The stator core of an eight-pole servo motor is built from identical sheets, and I need the sheet. The core is 216 mm long. Inside it turns a rotor 73.2 mm across at its widest, at up to 3000 rpm, so the field alternates at 200 Hz.

Twelve coils sit on twelve teeth. Each has 24 turns of round wire, 1.57 mm over the enamel, in three layers 14, 17.2 and 20.4 mm wide between wire centres, and is wound in from the bore. Allow 0.28 mm for insulation on the iron. Each tooth carries 3.2 mWb at most.

The core is held by shrinkage alone in an aluminium body with a 125.00 mm seat. The body opens by 0.47 mm for assembly. In service it runs at 105 °C and the core at 115 °C. The sheets must be clocked when stacked and when the core goes in. We use 1.2 million a year.

At 200 Hz thin sheet keeps the iron loss down, so I use M270-35A, 0.35 thick. A phosphate film insulates the sheets, and 600 of them make 216 mm at a pitch of 0.36 with film and varnish. At 1.2 million a year they come from a progressive die.

The teeth are 11.5 wide. Over 210 mm of real iron, 3.2 mWb gives 1.33 T. Half that flux turns each way into the yoke, about 6 mm thick behind the slots, at about 1.3 T. The innermost wires stand 12.4 apart, so they clear the insulated tooth.

The bore is 74, which leaves the rotor 0.4 a side. Pole shoes close the slots to a 3 mm mouth: the wire still passes, and the rotor sees less ripple. The outside is 125.22. That leaves 0.25 of play in the hot body and 0.11 of grip in service. One notch, 1.5 deep, clocks the sheet; it sits behind a tooth, where the yoke has iron to spare.

The part in CadQuery (millimetres):

```python
"""Stator lamination."""

from math import cos, radians, sin
import cadquery as cq

STATOR_SEAT = 125
SHRINK_FIT = 0.22
SHEET = 0.35
STACK_D = STATOR_SEAT + SHRINK_FIT
STATOR_BORE, TEETH, TOOTH, SLOT_BOTTOM, SLOT_R = 74, 12, 11.5, 56, 0.6
SLOT_MOUTH, SHOE_TIP, SHOE_ROOT, STACK_NOTCH = 3, 38, 39.2, (1.5, 4)  # the shoe's underside, from the axis; notch: deep, wide
HALF_PITCH = 180 / TEETH


def beside_tooth(along, across):
    """A point given along and across a tooth, as seen from the middle of the slot that follows it."""
    c, s = cos(radians(HALF_PITCH)), sin(radians(HALF_PITCH))
    return along * c + across * s, along * s - across * c


def mirrored(corners):
    """A whole outline from the corners of its half at +y."""
    return [(x, -y) for x, y in corners] + [(x, y) for x, y in corners[::-1] if y]


def slot_corners(start, inset=0):
    """One flank of a slot, from so far along the tooth to the flat bottom."""
    across = TOOTH / 2 + inset
    return [beside_tooth(start, across), beside_tooth((SLOT_BOTTOM - inset - across * sin(radians(HALF_PITCH))) / cos(radians(HALF_PITCH)), across)]


def slot_cutter():
    """The shoes leave a mouth that passes the wire, and keep the slots' ripple out of the magnets."""
    return (
        cq.Workplane("XY")
        .polyline(mirrored([(STATOR_BORE / 2 - 2, SLOT_MOUTH / 2), (SHOE_TIP, SLOT_MOUTH / 2), *slot_corners(SHOE_ROOT)]))
        .close()
        .extrude(SHEET)
        .edges("|Z")
        .edges("not <X")
        .fillet(SLOT_R)
    )


def stack_notch():
    """It clocks the sheets when they are stacked, and the stator when it is shrunk in; behind a tooth the yoke has iron to spare."""
    depth, width = STACK_NOTCH
    return (
        cq.Workplane("XY", origin=(STACK_D / 2, 0, 0))
        .box(2 * depth, width, SHEET, centered=(True, True, False))
        .edges("|Z")
        .fillet(SLOT_R)
    )


slot = slot_cutter().val()

lamination = (
    cq.Workplane("XY")
    .circle(STACK_D / 2)
    .circle(STATOR_BORE / 2)
    .extrude(SHEET)
    .polarArray(0, HALF_PITCH, 360, TEETH)
    .cutEach(lambda loc: slot.moved(loc))
    .cut(stack_notch())
)

result = lamination
```
